The positive conductor of a Type K thermocouple circuit runs through a vacuum seal and then turns outward to its connector. Distances are along the seal's axis from the chamber's weld edge, air side positive.

- Seal: a ceramic bore of 1.6 mm from 13.0 to 25.0 mm, then a brazed metal hole of 1.35 mm to 27.7 mm. A 0.5 mm filler ring lies on top. The wire is threaded in from the air side.
- Inside terminal: welded along the wire from -70.2 to -48.7 mm; the wire ends at -70.2 mm.
- Connector blade: welded along the last 7.5 mm, which must be straight and point 30° outward. The wire ends at 46.9 mm, 6.9 mm off the axis.

Pulling the connector loads the blade with 4 N, on a line 4.6 mm from the wire where it leaves the seal. The alloy must match the nickel-chromium terminal and blade. Brazing at 980 °C softens the wire. 4,000 a year.

One alloy must run from terminal to blade, so the wire is Type K positive alloy throughout, nickel with about 10% chromium, straightened from the coil, cut and bent once. Nichrome heating wire, with about 20% chromium, gives a different voltage and would falsify the reading. A stock diameter of 1.3 mm leaves 0.025 mm a side in the brazed hole.

Everything from the vacuum end to 29.5 mm is straight, because the wire has to be threaded through the seal. The two end directions fix where the bend lies but not its radius. At 20 mm it starts 1.8 mm above the seal, clear of the filler ring, and leaves 8.5 mm straight for the 7.5 mm weld. The outer fibres stretch by only 0.65/20, about 3%.

The 4 N pull bends the wire most at the seal: 4 x 4.6 / 0.216 = 85 MPa. That is acceptable for this alloy when soft, but a sideways push has a far longer lever, so the cable needs its own support.

CAD program (build123d, mm):

```python
"""Positive outer wire."""

from build123d import *

WIRE_D = 1.3
REACH = {"Positive": 76.2, "Negative": 101.6}
BEND_AT, BEND_R, SPLAY, BENT_LEG = 29.5, 20.0, 30, 8.5
HEAD_L = 6.0
pole = "Positive"

with BuildPart() as wire:
    with BuildLine(Plane.XZ):
        Line((HEAD_L - REACH[pole], 0), (BEND_AT, 0))
        bend = CenterArc((BEND_AT, BEND_R), BEND_R, -90, SPLAY)
        PolarLine(bend @ 1, BENT_LEG, SPLAY)
    with BuildSketch(Plane.YZ.offset(HEAD_L - REACH[pole])):
        Circle(WIRE_D / 2)
    sweep()

result = wire.part
```
